- Couples a sliding block to a turning lead screw, and lets go when a thumb presses it.
- Datum: the screw's axis, measured rearward.
- It slides across the screw in a 12 mm bore, open at +8.5 (the block's rear face) and ending at -14.5.
- Steel screw: 8 across, pitch 1.25, grooves 0.8 deep, with a square driving flank and a 45 degree flank behind it. It may lie 0.3 high or low.
- A spring, 8 outside, 1.37 N/mm, pushes rearward from -23. It must be 15 long, giving 11 N, when coupled.
- Thrust along the screw: 196 N. With no thrust on the thread, pressing must stay under 20 N; it must free the screw completely.
- The screw is passed through after this part is in its bore.
- 400 a year; greased thread, ethanol on the outside.

Bronze runs well on a steel screw under grease, and a round body suits the bore, so this is a turned plunger, 11.95 across, with thread and slot cut crosswise.

The cross hole is threaded on the front side only, over about 110 degrees. Toward the button a slot 9.5 wide clears the thread away. Pressed 2.2 mm, the slot surrounds the screw with about 0.75 to spare; the head then meets the block. The spring has risen to 14 N.

The thread copies the screw's form. Its square flank turns no thrust into a parting force, and the 45 degree flank leads it in. About 9 turns x 7 mm x 0.65 mm carry 196 N at 5 MPa. The cradle is bored 7.4 over a 6.4 root, so a screw lying 0.3 off still seats.

A pocket 8.5 across and 3 deep holds the spring at -8. The button is 14 across, chamfered and nickel plated.

The part in CadQuery (millimetres):

```python
"""Half nut."""

import math
import cadquery as cq

BLOCK_END = 97
END_L = 12
END_X = END_L - BLOCK_END  # inner face of the block that carries the screw's left end
PUSHER_X = -17.5
PUSHER_REAR = 8.5
SCREW_D = 8
PITCH = 1.25
GAP_W, GAP_DEPTH, LEAD_IN = 0.6, 0.8, 0.5
ROOT_D = SCREW_D - 2 * GAP_DEPTH
BEARING_SUNK = 0.5
SCREW_X = END_X - BEARING_SUNK  # the left shoulder
NUT_D, NUT_PLAY, NUT_FRONT, RELEASE = 12, 0.05, -11, 2.2
BUTTON_D, BUTTON_END, BUTTON_CHAMFER = 14, 12.7, 0.8
NUT_SLOT = 9.5
SLOT_FROM = 2
SLOT_TO = 2.5
NUT_BORE, THREAD_PLAY = 7.4, 0.05  # a cradle wider than the screw, which may lie 0.3 high or low in it
NUT_DEPTH, NUT_AXIS = GAP_DEPTH + THREAD_PLAY, (NUT_BORE - ROOT_D) / 2 - THREAD_PLAY
BACKLASH = 2 * (GAP_W + LEAD_IN) - PITCH - GAP_DEPTH + THREAD_PLAY
SEAT_D = 8.5
NUT_SEAT = -8
SET_SCREWS = (-45, -135)  # angles of the set screws in the lead screw's pulley; the first bears on a flat on the screw
SCREW_TURN = 180 - SET_SCREWS[0]
NUT_PHASE = (SCREW_X - PUSHER_X - PITCH * SCREW_TURN / 360 + BACKLASH / 2) % PITCH  # square flank faces square flank


def turned(*corners):
    """A solid of revolution about z, from (radius, z) corners."""
    return cq.Workplane("XZ").polyline(corners).close().revolve(360, (0, 0, 0), (0, 1, 0))


def thread_groove(crest, depth):
    """One turn of the groove, with its square flank at z = 0; depth is negative in a screw."""
    way, over = math.copysign(1, depth), 0.05
    mouth = crest - way * over
    turn = cq.Workplane(obj=cq.Wire.makeHelix(PITCH, PITCH, SCREW_D / 2))
    return (
        cq.Workplane("XZ")
        .polyline([
            (crest + depth, 0),
            (mouth, 0),
            (mouth, -way * (GAP_W + LEAD_IN + over)),
            (crest + way * LEAD_IN, -way * GAP_W),
            (crest + depth, -way * GAP_W),
        ])
        .close()
        .sweep(turn, isFrenet=True)
    )


r, head, c = (NUT_D - NUT_PLAY) / 2, BUTTON_D / 2, BUTTON_CHAMFER
groove = thread_groove(NUT_BORE / 2, NUT_DEPTH).val()
grooves = cq.Workplane().newObject([
    groove.moved(cq.Location(cq.Plane(origin=(NUT_PHASE + i * PITCH, 0, NUT_AXIS), xDir=(0, 0, 1), normal=(1, 0, 0))))
    for i in range(-6, 6)
])

seat = cq.Workplane("XY", origin=(0, 0, NUT_FRONT)).circle(SEAT_D / 2).extrude(NUT_SEAT - NUT_FRONT)
bore = cq.Workplane("YZ", origin=(0, 0, NUT_AXIS)).circle(NUT_BORE / 2).extrude(NUT_D, both=True)
nut_slot = (
    cq.Workplane("YZ", origin=(0, 0, (SLOT_FROM + SLOT_TO) / 2))
    .slot2D(SLOT_TO - SLOT_FROM + NUT_SLOT, NUT_SLOT, 90)
    .extrude(NUT_D, both=True)
)

nut = (
    turned((0, NUT_FRONT), (r - 0.5, NUT_FRONT), (r, NUT_FRONT + 0.5), (r, PUSHER_REAR + RELEASE), (head, PUSHER_REAR + RELEASE),
           (head, BUTTON_END - c), (head - c, BUTTON_END), (0, BUTTON_END))
    .cut(seat)
    .cut(bore.union(nut_slot))  # the slot clears the thread away on the button's side
    .cut(grooves)
)

result = nut
```
